The front frame round a robot's 10.1 inch touch panel. All sizes are centred on the glass, with z = 0 on its face. The glass is 258 × 182 × 3 mm with 3 mm corners; behind it the panel's body is 236 × 156. The glass should lie flush in the frame and be taped to it. A formed plastic housing closes the back; its rim, 306 × 201 with 9 mm corners, meets the frame 10 mm behind the glass face and is bonded there. Pushes on the screen go into the panel's own steel bracket, so the frame carries little more than a passing knock. Cleaners wipe it with disinfectant, and hands touch its edges all day. Allow for 120 a year.

Nothing here is deep or undercut, so I rout the frame from ABS sheet, 10 mm thick to fill the space up to the housing's rim. It bonds to the housing, and after filling and painting the two read as one piece.

A recess of 258.6 × 182.6 mm, 3.2 mm deep, takes the glass with 0.3 mm of play all round. Its depth is that of the glass and of tape 0.2 mm thick, so that the glass lies flush; in a recess of 3 mm it would stand 0.2 mm proud. The opening behind it is 240 × 160 mm and clears the panel's body by 2 mm each side. That leaves a ledge 9.3 mm wide at the sides and 11.3 mm at top and bottom for the tape.

The front's outer edge gets an 8 mm radius, for hands and for wiping. Above and below the glass the frame is only 9.2 mm wide, so just 1.2 mm of flat remains there. A larger radius would soon cut into the recess.

CAD program (build123d, mm):

```python
"""Bezel."""

from build123d import *

HOUSING_W = 306
HOUSING_FACE = 201
HOUSING_R = 9
BEZEL_T = 10
BEZEL_EDGE = 8
GLASS = (258, 182, 3)
GLASS_R = 3
TAPE_T = 0.2  # between the glass and its ledge
SCREEN_BODY = (236, 156, 20)
GLASS_SEAT, SCREEN_OPENING = (GLASS[0] + 0.6, GLASS[1] + 0.6, GLASS_R + 0.3), (SCREEN_BODY[0] + 4, SCREEN_BODY[1] + 4, 5)

with BuildPart() as bezel:
    with BuildSketch():
        RectangleRounded(HOUSING_W, HOUSING_FACE, HOUSING_R)
        RectangleRounded(*SCREEN_OPENING, mode=Mode.SUBTRACT)
    extrude(amount=-BEZEL_T)
    fillet(bezel.faces().sort_by(Axis.Z)[-1].outer_wire().edges(), BEZEL_EDGE)
    with BuildSketch():
        RectangleRounded(*GLASS_SEAT)
    extrude(amount=-(GLASS[2] + TAPE_T), mode=Mode.SUBTRACT)

result = bezel.part
```
